We want the maker's name to show on the front of a board-handling gripper, between its hood and its frame. The hood's top is 8 mm steel plate, and its underside has three blind M4 threads at x = -60, 0 and 60, each 22 mm in from the front edge. A thicker plate starts 45 mm in from that edge. The frame's top lies 182 mm below the hood's underside, and the last 30 mm above it must stay free for hoses. The name should stand flush with the hood's edge. Board corners may knock against it in a dusty hall. 25 a year.

The screws point upward and the name must face forward, which calls for an angle: one blank, cut by laser and folded once. The face is 180 x 144 mm and leaves 38 mm above the frame for the hoses. The flange runs 34 mm back under the hood, past the screws and 11 mm short of the thicker plate.

Mild steel 4 mm thick takes a knock from a board without a frame behind it. The fold has a 4 mm inside radius, and the free corners are rounded by 4 mm. Holes of 4.8 mm for the M4 screws leave room to set the face flush with the hood's edge. Powder coat all over keeps out rust and gives the ground for the lettering.

The part in build123d (millimetres):

```python
"""Nameplate. Its face is y = 0, the top of its flange z = 0."""

from build123d import *

SHEET, SHEET_R = 4, 4
NAMEPLATE_W, NAMEPLATE_H = 180, 144
NAMEPLATE_FLANGE = 34
NAMEPLATE_SCREWS = [(60 * k, 22) for k in (-1, 0, 1)]
NAMEPLATE_HOLE = 4.8


def outline(points, plane=Plane.XY, radius=0):
    """A closed outline; a third number on a corner is its own radius."""
    with BuildSketch(plane) as sketch:
        with BuildLine():
            Polyline([p[:2] for p in points], close=True)
        make_face()
        for p in points:
            if r := p[2] if len(p) > 2 else radius:
                fillet(sketch.vertices().sort_by_distance((p[0], p[1], 0))[0], r)
    return sketch.sketch


with BuildPart() as plate:
    extrude(outline([(0, -NAMEPLATE_H), (SHEET, -NAMEPLATE_H), (SHEET, -SHEET, SHEET_R), (NAMEPLATE_FLANGE, -SHEET), (NAMEPLATE_FLANGE, 0), (0, 0, SHEET + SHEET_R)], Plane.YZ), NAMEPLATE_W / 2, both=True)
    fillet(plate.edges().filter_by(Axis.Y).group_by(Axis.Z)[0] + plate.edges().filter_by(Axis.Z).group_by(Axis.Y)[-1], SHEET_R)
    with Locations(*NAMEPLATE_SCREWS):
        Hole(NAMEPLATE_HOLE / 2)

result = plate.part
```
